One fork is to serve three joints of a robot, both elbows and the nod of its head: 180 a year.

- Datum: joint axis, at the back of the servo's case.
- Drive side: horn face 38.5 mm out, four M3 threads on a 14 mm circle.
- Other side: a bearing 18 mm across, with a 19.5 mm flange whose inner face lies 6.5 mm behind the case. A fixed link fills the space to 3 mm behind it.
- Covers round the servo reach 33 mm from the axis.
- The driven limb bolts on 40 mm from the axis, with two M3 screws 20 mm apart, centred between the sides.
- Stops: 4 mm pins on the bearing side, to be met within 2° past the range. Elbow, straight: 18.5 mm along, 9.6 mm aside. Head, ±15°: at 26 mm radius, 37° to each side.
- Worst load: 50 N, 255 mm from the axis.

The stop pins set the legs' width. At 14 mm, a leg meets the elbow's pin about 1.8° past straight and the head's pins 1.7° past their range, so one shape fits all three joints.

The inside faces are 42 mm apart: on the horn, and 0.5 mm clear of the link. The crossbar's inner face lies 34 mm from the axis, 1 mm outside the covers. It is 6 mm thick, which gives the two M3 threads their length.

With the elbow on its pin, one 3 mm leg takes 50 N × 236 mm = 11.8 N m, about 120 MPa in bending, and twist adds to that. Hence 7075-T6, milled from solid so that the bearing bore and horn face stay true to each other.

Each leg ends in a 24 mm eye, blended with 9 mm radii. The bearing presses into its bore from outside, up to its flange.

The model, in CadQuery:

```python
"""Servo fork. For both elbows and the head: one leg on the horn, the other on the idler bearing."""

import cadquery as cq

LEFT = 1
RIGHT = -1
SIDES = (LEFT, RIGHT)
CLEAR = {2.5: 2.9, 3: 3.4, 4: 4.5, 5: 5.5, 6: 6.6, 8: 9}
SERVO_H = 34
HORN_T = 4.5
HORN_PCD = 14
LINK_T = 3
N7 = 0.01
IDLER_D = 18
IDLER_GAP = 0.5
FORK_T, FORK_WEB, FORK_L, FORK_W, FORK_EYE, FORK_BLEND, FORK_HOLES = 3, 6, 40, 14, 24, 9, 20
FORK_Z = (-LINK_T - IDLER_GAP, SERVO_H + HORN_T)  # inside faces
FORK_MID = sum(FORK_Z) / 2

idler, horn = FORK_Z
height = horn - idler + 2 * FORK_T

fork = (
    cq.Workplane("XY", origin=(0, 0, idler - FORK_T))
    .circle(FORK_EYE / 2)
    .extrude(height)
    .center(-FORK_L / 2, 0)
    .rect(FORK_L, FORK_W)
    .extrude(height)
    .edges("|Z")
    .filter(lambda e: -FORK_L + 1 < e.Center().x < 0)
    .fillet(FORK_BLEND)
)

gap = cq.Workplane("XY", origin=(FORK_WEB - FORK_L, 0, idler)).box(
    FORK_L - FORK_WEB + FORK_EYE, 2 * FORK_EYE, horn - idler, centered=(False, True, False)
)
idler_seat = cq.Workplane("XY", origin=(0, 0, idler - FORK_T)).circle((IDLER_D - N7) / 2).extrude(FORK_T)
horn_holes = (
    cq.Workplane("XY", origin=(0, 0, horn))
    .polarArray(HORN_PCD / 2, 45, 360, 4)
    .circle(CLEAR[3] / 2)
    .extrude(FORK_T)
)
fork_threads = (
    cq.Workplane("YZ", origin=(-FORK_L, 0, FORK_MID))
    .pushPoints([(0, side * FORK_HOLES / 2) for side in SIDES])
    .circle(3 / 2)
    .extrude(FORK_WEB)
)

result = fork.cut(gap).cut(idler_seat).cut(horn_holes).cut(fork_threads)
```
